Spray must not get under the removable deck of an outdoor robot. With the deck screwed down, 2 mm remain between it and the parts below. From the hull's middle, the deck reaches x = ±141 (more between the wheels), y = 202 at the rear and -215 at the front, where its corners are cut back and a notch 44 wide runs in to y = -173 round a sensor. Below it lie the hull's side walls (x = 137.5 to 140), the tail's top behind y = 195 and the nose's top in front, which runs on under the notch's edges. The nose is open from x = 62 to 109 on both sides as far forward as y = -209. Three countersunk M3 heads lie flush in its top, in sinks 6.8 wide, at (0, -169.5) and (±24, -186.3). Upright foam seals fill the joints from hull to nose and from hull to tail; their ends come up level with the walls, at x = ±132.5 to ±137 and y = ±195 to ±197. Rails under the deck fill the space inside x = ±137.2. The deck is thin sheet and mustn't bow; 120 sets a year.

Thin sheet bows under a hard seal, so I use soft closed-cell foam, 3 mm thick and squeezed to 2, where it presses with about 25 kPa. Over some 6,000 mm² that is only 150 N for the whole deck. The foam is self-adhesive, cut from sheet in one closed ring without joints, and stays on the deck when it is lifted.

The ring follows the deck's edge 0.4 inside it, round the notch as well; only between the wheels it leaves the edge and runs straight on along the hull's walls. At the notch it crosses the three screw heads, whose sinks are wider than the ring, so water could creep in along a head's rim: fill the rims flush with neutral-cure silicone, and let it cure before the deck goes on. It is 5.5 wide where there is room. At the front that puts it between y = -209.1 and -214.6, just ahead of the nose's openings. Along the sides the rails leave less, so it narrows to 3.4, from x = 137.2 to 140.6, and still covers the full 2.5 mm edge of the wall. Beyond y = ±192.5 it is 5.5 wide again, and overlaps the ends of the upright seals by 1.9.

The part in build123d (millimetres):

```python
"""Deck gasket. Sticks under the deck, whose underside is z = 0; the hull's walls, the nose and the tail squeeze it by a third."""

import math
from build123d import *

SIDES = (-1, 1)


def four(x, y):
    return [(i * x, j * y) for i in SIDES for j in SIDES]


def both(*spots):
    """The spots and their mirror images across the robot's middle plane."""
    return [(side * x, y) for x, y in spots for side in SIDES]


DECK_T = 2
DECK_X, DECK_FRONT, DECK_REAR, DECK_CORNER_R = 141, -215, 202, 5
WING_X, WING_Y, WING_ANGLE, WING_ROOT_R = 180, 68, 32, 20
NOTCH_X, NOTCH_Y, NOTCH_R = 22, -173, 18
GASKET_T = 3
GASKET_W = 5.5
GASKET_INSET = 0.4
RAIL_X = 113
RAIL_PLAY = 0.3
SHEET = 2.5  # thickness of the hull's walls
TUB_X = 140
TUB_Y = 195
NOSE_X = 176.5
FACET_X, FACET_SWEEP = 120, 13.5


def mirrored(*half):
    """The corners of a symmetric outline, from those of its right half."""
    return [*half, *[(-x, y) for x, y in reversed(half)]]


def near(vertices, *spots):
    return [v for v in vertices if any(math.hypot(v.X - x, v.Y - y) < 0.01 for x, y in spots)]


def deck_outline(wings=True):
    edge = WING_X - 2 * DECK_T
    corner_y = DECK_FRONT + (DECK_X - FACET_X) * FACET_SWEEP / (NOSE_X - FACET_X)  # parallel to the nose's facets
    root = WING_Y + (edge - DECK_X) * math.tan(math.radians(WING_ANGLE))
    wing = [(DECK_X, -root), (edge, -WING_Y), (edge, WING_Y), (DECK_X, root)] if wings else []
    with BuildSketch() as outline:
        Polygon(*mirrored((NOTCH_X, NOTCH_Y), (NOTCH_X, DECK_FRONT), (FACET_X, DECK_FRONT), (DECK_X, corner_y), *wing, (DECK_X, DECK_REAR)), align=None)
        fillet(near(outline.vertices(), *four(DECK_X, root), *both((FACET_X, DECK_FRONT))), WING_ROOT_R)
        fillet(near(outline.vertices(), *both((DECK_X, DECK_REAR), (DECK_X, corner_y))), DECK_CORNER_R)
        fillet(near(outline.vertices(), *both((NOTCH_X, DECK_FRONT))), NOTCH_R)
        fillet(near(outline.vertices(), *both((NOTCH_X, NOTCH_Y))), 1.5)
    return outline.sketch


with BuildPart() as gasket:
    with BuildSketch():
        add(deck_outline(wings=False))
        offset(amount=-GASKET_INSET)
    extrude(amount=-GASKET_T)
    with BuildSketch():
        add(deck_outline(wings=False))
        offset(amount=-GASKET_INSET - GASKET_W)
    extrude(amount=-GASKET_T, mode=Mode.SUBTRACT)
    with BuildSketch():  # narrower beside the rails
        Rectangle(2 * (TUB_X - SHEET - RAIL_PLAY), 2 * (TUB_Y - SHEET))
        with Locations((0, -TUB_Y)):
            Rectangle(2 * RAIL_X, TUB_Y, mode=Mode.SUBTRACT)
    extrude(amount=-GASKET_T, mode=Mode.SUBTRACT)

result = gasket.part
```
